An idler gear in a small pipe robot needs a fixed pin to turn on. The gear is acetal, 4 mm wide, with a round 4.07 mm bore, countersunk 0.3 mm at both faces, and runs at up to 28 rpm, greased once at assembly.

Taking the outside face of the body as zero and measuring inward, the pin passes a nylon wall from 0 to 1.5 mm, bored 3.93 and countersunk 0.3 mm from outside. Then comes the gear's channel, and a second wall from 6.0 to 7.5 mm, bored 3.50. It goes in from outside after the gear is in place, and must stop at the right depth without a gauge. It must not turn or creep out.

The teeth push the gear sideways on the pin with up to 18 N upward, or 11 N downward when the drive reverses. The air is damp. Yearly need: 80.

With 18 N on the 3.4 mm of bore between the gear's countersinks, the pressure on the pin is only 18 / (4 × 3.4) = 1.3 MPa, so a plain greased pin is enough. Stainless 303 stands the damp and turns easily from ground rod.

The pin is Ø4 for 6 mm, then steps down to Ø3.47 for the last 1.5 mm. The thick end is 0.07 mm larger than the outer wall's bore, so it presses in and stays. The thin end slides into the inner wall with 0.03 mm of play. The step between them meets that wall and sets the depth, with the outer end level with the body. 

A flat runs the whole length, 0.5 mm deep in the thick part and 0.235 mm in the thin end, and holds grease under the gear. It faces up, away from the larger push. In reverse the gear rides on the flat's edges, and wear there is to be tested. The chamfer of 0.3 mm at the thin end helps the pin to find the gear and the second bore; the same chamfer at the outer end only takes off the sharp edge. The step has no chamfer: the countersinks in the outer wall and the gear lead it in.

The part in FreeCAD (millimetres):

```python
"""Idler pin. Its outer end lies on z = 0 and inward is -z; the flat, on +x, faces up in the robot."""

import FreeCAD as App
import Part
from FreeCAD import Vector

LEAD_IN = 0.3
PIN_D = 4
FLAT_DEPTH = 0.5
SLIDING = 0.03
PIN_STEP = 0.5  # the idlers' pins are so much thinner in the inner wall, and stop on it
WALL = 1.5
CHANNEL = 4.5
PIN_L = CHANNEL + 2 * WALL


def block(x0, x1, y0, y1, z0, z1):
    """A box between two corners."""
    return Part.makeBox(x1 - x0, y1 - y0, z1 - z0, Vector(x0, y0, z0))


def rod(d, z0, z1):
    """An upright cylinder from z0 to z1."""
    return Part.makeCylinder(d / 2, z1 - z0, Vector(0, 0, z0))


d = PIN_D

pin = rod(d, WALL - PIN_L, 0)
pin = pin.fuse(rod(d - PIN_STEP - SLIDING, -PIN_L, WALL - PIN_L)).removeSplitter()
ends = [
    e for e in pin.Edges
    if abs(e.CenterOfMass.z) < 1e-4 or abs(e.CenterOfMass.z + PIN_L) < 1e-4
]
pin = pin.makeChamfer(LEAD_IN, ends)
pin = pin.cut(block(d / 2 - FLAT_DEPTH, d, -d, d, -PIN_L, 0))

result = pin.removeSplitter()
Part.show(result)
```
